A robot's connection box is opened now and then to change a back-up cell, and must be tight again afterwards. This gasket seals its lid.

- The box's opening is 160 x 128 mm with 8 mm corners.
- Round it, on the same centre, runs a rebate of 168 x 136 mm with 12 mm corners, 1 mm deep.
- The flat steel lid, 2 mm thick, comes down on the metal outside the rebate.
- The lid stands upright, at the back of the robot's base, with its long edges level.
- Six M4 screws hold it, at (±87, ±60) and (±87, 0) from the centre. The long edges have no screw in between.
- Dust and splashing water, IP54, indoors.
- 400 a year.

The long edges of the lid span 174 mm between screws, so a hard seal would bow the 2 mm sheet and leak in the middle. Soft closed-cell foam seals with little force and takes up no water.

The foam is 1.5 mm thick. When the lid meets the metal, it is squeezed to the rebate's 1 mm, by a third. The screws can't crush it further, however hard they are tightened.

The frame measures 167.6 x 135.6 mm outside, 0.2 mm clear of the rebate on each side, and its inside follows the opening. That leaves a band 3.8 mm wide. The screws stand outside it, so it needs no holes.

The foam has a self-adhesive back over its full width, which sticks it to the rebate's floor once that is wiped free of grease. In the upright rebate a loose frame's soft upper strand sags off this floor, which is only 4 mm wide, when the lid is off, and the lid can then close on it askew and leak. The face toward the lid is plain foam, so the lid comes off and leaves the frame in place.

It is laser cut from sheet in one piece. There is no joint at a corner to leak, and no cutting die to pay for.

The part in CadQuery (millimetres):

```python
"""Lid gasket."""

import cadquery as cq

FOAM_T = 1.5
BOX_ROOM = (160, 128)
BOX_REBATE = (168, 136)
BOX_REBATE_RADIUS = 12

# the face at z = 0 is self-adhesive, and sticks to the rebate's floor
gasket = (
    cq.Workplane("XY")
    .box(BOX_REBATE[0] - 0.4, BOX_REBATE[1] - 0.4, FOAM_T, centered=(True, True, False))
    .edges("|Z")
    .fillet(BOX_REBATE_RADIUS)
)
room = (
    cq.Workplane("XY")
    .box(*BOX_ROOM, FOAM_T, centered=(True, True, False))
    .edges("|Z")
    .fillet(8)
)

result = gasket.cut(room)
```
